- Moving base for a gantry's vertical ram, guides and drives.
- Datum: ram axis at plate top, x along the rails.
- Below: guide blocks, 48 wide, tops at z −25, at (±166, ±218); M6 on 35 × 35.
- Passing through: ram 90 square, rack to y −69, guide columns to x ±105, y ±67.5; chain guide to (72, 58.5); switch flags behind the ram to y 49.8; pinion Ø63.4 at (27, 140.3), backing off 5 toward −y.
- Column ribs, M8 at x ±125, ±165: upper y ±22.5, lower ±50, y opposite in sign to x. Dowels at x −145, −177.
- Drive mounts, M8: (−42, 92/116), (96, 92/188), (−126, −127/−98), (−6, −116); dowels (−101/−31, −113).
- Mesh adjusters for the drives, M6: (11/43, 213), (20, −118/−86).
- Cable clamps, brackets and switch box also screw on.
- Overrun: 4 kN down at (±20, 61).
- Indoors; 12 yearly.

Everything that must line up meets here, so I mill one plate of 6061-T6, 424 × 514 × 30 mm, underside first.

Two grooves, 49 mm wide and 5 mm deep, put the guide blocks at the right height. They don't set them square: a block has 0.5 mm on each side, and its screws have only 0.3 mm of play, so it never reaches a flank. That play lets the plate lie 0.6 mm in 332 askew, or 0.1°, so its short edge, 424 mm long, is set parallel to the rails with a dial gauge before the screws are tightened. Sixteen M6 screws go in from above with sunk heads.

The window follows what passes through it. It steps in to y = 52 behind the ram, so the overrun buffers land on solid plate. Beside the window, 212 mm of width remains. With 4 kN taken at the middle of the 436 mm between blocks, the stress is 436,000 / (212 × 30² / 6) = 14 N/mm².

A 72 mm hole clears the pinion. Its centre is 3 mm further from the rack than the pinion's, which gives room to back out of mesh. Between this hole and the window the plate narrows to 38 mm, at x = 40. If that strip alone took half of the overrun to the blocks at x = 166, it would see 2,000 × 126 / (38 × 30² / 6) = 44 N/mm². 6061-T6 yields at about 240, so it holds.

Upper and lower ribs stand 27.5 mm apart in y, so each can be screwed on through the plate.

The part in build123d (millimetres):

```python
"""Carriage plate."""

from functools import cache
from math import pi
from build123d import *

SHEET = 1.52
TUBE_W = 101.6
PITCH = {3: 0.5, 4: 0.7, 5: 0.8, 6: 1, 8: 1.25, 10: 1.5, 12: 1.75}
CORE = {4: 3.3, 5: 4.2, 6: 5, 8: 6.8, 10: 8.5, 12: 10.2}
CLEAR = {3: 3.4, 4: 4.5, 5: 5.5, 6: 6.6, 8: 9, 10: 11, 12: 13.5}
SINK = {6: 11, 8: 14, 12: 20}
RUN_OUT = 4  # pitches of core hole under a blind thread
BEAM_Y = 200
DOWEL_SLIP = 0.02
RAIL_Y, RACK_Y = 218, 170  # rail middles; the rack's pitch line
GUIDE_H = 40
BLOCK_HOLES = 35
TEETH = 28
RACK_PITCH = 20 / 3
PINION_R = TEETH * RACK_PITCH / (2 * pi)
RACK_HOLE_Y = 14
PLATE_X, PLATE_Y, PLATE_T, GROOVE, GROOVE_W = 424, 514, 30, 5, 49
X_BLOCKS = [(x, s * RAIL_Y) for x in (166, -166) for s in (-1, 1)]
RAM = 90
SLOT = 22.5
UPRIGHT_T = 20
UPRIGHT_X = RAM / 2 + GUIDE_H
WEB_X = UPRIGHT_X + UPRIGHT_T
WEB_SHIFT = 27.5  # the lower ribs stand beside the upper ones, so that both can be screwed through the plate
WEB_FOOT_SCREWS = (20, 60)
GUIDE_DOWEL, DOWEL_PILOT, DOWEL_SEAT, DOWEL_SLOT_DEPTH = (6, 20), 5.8, 12, 9
WEB_FOOT_DOWELS = (40, 72)
SLIP_D = GUIDE_DOWEL[0] + DOWEL_SLIP
BLOCK_SINK = 7
PLATE_SINK = 9
WINDOW = [(-WEB_X - 1, -76), (WEB_X + 1, -76), (WEB_X + 1, 66), (36, 66), (36, 52), (-50, 52), (-50, 76), (-WEB_X - 1, 76)]
WINDOW_R = 6.8
MOUNT_T = 57
Z_AXIS_H = 67
Z_BASE_L = 150
Z_FACE = -141
Z_BASE_SCREWS, Z_DRAW = [(-60, 14), (-60, 43), (60, 25)], 39  # the third screw and the draw screw stand clear of the input flange
Z_BASE_DOWELS = [(-35, 28), (35, 28)]
X_BASE = (124, 160)
X_DRIVE_X = 27
X_BASE_SCREWS = [(-48, -69), (-24, -69), (-48, 69), (48, 69)]  # clear of the gearbox and its flange
PINION_HOLE, PINION_HOLE_SHIFT = 72, 3  # lets the pinion out of mesh
ADJUSTER = (16, 50, 22)
ADJUSTER_SCREWS = 32
ADJUSTER_GAP = 3
X_DRIVE = Location(Plane((X_DRIVE_X, RACK_Y - PINION_R, MOUNT_T), (0, 1, 0), (0, 0, -1)))
Z_DRIVE = Location(Plane((-SLOT - RACK_HOLE_Y - PINION_R, Z_FACE, Z_AXIS_H), (1, 0, 0), (0, 1, 0)))
ADJUSTERS = {"X": Pos(X_DRIVE_X, X_DRIVE.position.Y + X_BASE[0] / 2 + ADJUSTER_GAP + ADJUSTER[0] / 2) * Rot(0, 0, 90),
             "Z": Pos(Z_DRIVE.position.X + Z_BASE_L / 2 + ADJUSTER_GAP + ADJUSTER[0] / 2, Z_FACE + Z_DRAW)}
MOUNT_SCREWS = {"X": [(X_DRIVE_X + y, X_DRIVE.position.Y + x) for x, y in X_BASE_SCREWS],
                "Z": [(Z_DRIVE.position.X + x, Z_FACE + z) for x, z in Z_BASE_SCREWS]}
SWITCH_STAND = 27
SWITCH_SCREWS = [(33, -10), (33, 10)]
X_SWITCH_X = -150
SWITCHES = {"X": Pos(X_SWITCH_X, BEAM_Y - TUBE_W / 2, -PLATE_T) * Rot(0, 0, -90) * Rot(180, 0, 0),
            "Z": Pos(-SLOT, RAM / 2, -PLATE_T) * Rot(0, 0, 90) * Rot(180, 0, 0)}
CHAIN = {"X": dict(pitch=46, high=35, inner=65, outer=81, bar=4, radius=75, run=49, tail=2, back=4, screw=6, gap=0.5),
         "Z": dict(pitch=30, high=23, inner=16, outer=26, bar=3, radius=38, run=52, tail=1, back=6, screw=4, gap=3)}
CHAIN_BEND = -130
DRIVER_X = CHAIN_BEND + (CHAIN["X"]["back"] - 0.5) * CHAIN["X"]["pitch"]
DRIVER_SCREWS = 36
DRIVER_SCREW_Z = -13
Z_CHAIN_Y = 42
LOOP_BRACKET_SCREWS = [(27, -9), (27, 9)]
Z_RUN_X = (RAM + CHAIN["Z"]["high"]) / 2 + SHEET
LOOP_BRACKET_X = Z_RUN_X + 2 * CHAIN["Z"]["radius"] + CHAIN["Z"]["high"] / 2 + SHEET
BOX_AT = (155, 85)
BOX_SCREWS = 40
CLAMP_X = 170
CLAMP_YS = (150, -100)
CLAMP_SCREWS = 58
BASE = (Align.CENTER, Align.CENTER, Align.MIN)
TOP = (Align.CENTER, Align.CENTER, Align.MAX)
CUT = Mode.SUBTRACT


def grid(dx, dy, x=0, y=0):
    """The corners of a rectangle; its two ends if a side is 0."""
    return sorted({(x + i * dx / 2, y + j * dy / 2) for i in (-1, 1) for j in (-1, 1)})


def frame_at(origin, z, x=None):
    """A place whose z axis points along z."""
    return Location(Plane(origin, x or ((0, 1, 0) if z[0] else (1, 0, 0)), z))


def drilled(d, depth):
    Cylinder(d / 2, depth, align=TOP, mode=CUT)


def tapped(d, depth):
    """A blind thread with its core hole."""
    drilled(d, depth)
    drilled(CORE[d], depth + RUN_OUT * PITCH[d])


def dowel_seat():
    """A blind H7 hole with the end of its pilot hole."""
    drilled(GUIDE_DOWEL[0], DOWEL_SEAT)
    drilled(DOWEL_PILOT, DOWEL_SEAT + 1)


def counterbored(d, sink, depth):
    drilled(CLEAR[d], depth)
    drilled(SINK[d], sink)


def xy(place):
    return place.position.X, place.position.Y


BLOCK_SCREWS = [spot for x, y in X_BLOCKS for spot in grid(BLOCK_HOLES, BLOCK_HOLES, x, y)]
UPPER_WEB_SCREWS = [(s * (WEB_X + x), -s * SLOT) for s in (-1, 1) for x in WEB_FOOT_SCREWS]
LOWER_WEB_SCREWS = [(s * (WEB_X + x), -s * (SLOT + WEB_SHIFT)) for s in (-1, 1) for x in WEB_FOOT_SCREWS]
WEB_DOWELS = {depth: [(-WEB_X - x, y) for x in WEB_FOOT_DOWELS] for depth, y in ((DOWEL_SLOT_DEPTH, SLOT), (PLATE_T + 0.8, SLOT + WEB_SHIFT))}  # by the depth of the reamer
MOUNT_DOWELS = [(Z_DRIVE.position.X + x, Z_FACE + z) for x, z in Z_BASE_DOWELS]
PINION_HOLE_AT = (X_DRIVE_X, X_DRIVE.position.Y - PINION_HOLE_SHIFT)
DECK_THREADS = [(8, 16, MOUNT_SCREWS["X"] + MOUNT_SCREWS["Z"]),
                (6, 15, [xy(at * Pos(spot)) for at in ADJUSTERS.values() for spot in grid(0, ADJUSTER_SCREWS)]),
                (5, 12, [spot for y in CLAMP_YS for spot in grid(CLAMP_SCREWS, 0, CLAMP_X, y)] + [(LOOP_BRACKET_X + x, Z_CHAIN_Y + y) for x, y in LOOP_BRACKET_SCREWS])]
UNDER_THREADS = (5, 12, [xy(at * Pos(SWITCH_STAND + x, y)) for at in SWITCHES.values() for x, y in SWITCH_SCREWS] + grid(0, BOX_SCREWS, *BOX_AT))
EDGE_THREADS = (6, 14, grid(DRIVER_SCREWS, 0, DRIVER_X, DRIVER_SCREW_Z))


def window():
    with BuildSketch() as opening:
        Polygon(*WINDOW, align=None)
        fillet(opening.vertices(), WINDOW_R)
    return opening.sketch


@cache
def make_carriage_plate():
    with BuildPart() as plate:
        Box(PLATE_X, PLATE_Y, PLATE_T, align=TOP)
        with Locations([(0, s * RAIL_Y, -PLATE_T) for s in (-1, 1)]):
            Box(PLATE_X, GROOVE_W, GROOVE, align=BASE, mode=CUT)
        extrude(window(), amount=-PLATE_T, mode=CUT)
        with Locations(PINION_HOLE_AT):
            drilled(PINION_HOLE, PLATE_T)
        with Locations(BLOCK_SCREWS):
            counterbored(6, BLOCK_SINK, PLATE_T)
        with Locations(LOWER_WEB_SCREWS):
            counterbored(8, PLATE_SINK, PLATE_T)
        with Locations(UPPER_WEB_SCREWS):
            drilled(CLEAR[8], PLATE_T)
        for depth, spots in WEB_DOWELS.items():
            with Locations(spots):
                drilled(DOWEL_PILOT, PLATE_T)
                drilled(SLIP_D, depth)
        with Locations(MOUNT_DOWELS):
            dowel_seat()
        for d, depth, spots in DECK_THREADS:
            with Locations(spots):
                tapped(d, depth)
        with Locations([frame_at((x, y, -PLATE_T), (0, 0, -1)) for x, y in UNDER_THREADS[2]]):
            tapped(*UNDER_THREADS[:2])
        with Locations([frame_at((x, PLATE_Y / 2, z), (0, 1, 0)) for x, z in EDGE_THREADS[2]]):
            tapped(*EDGE_THREADS[:2])
    return plate.part


result = make_carriage_plate()
```
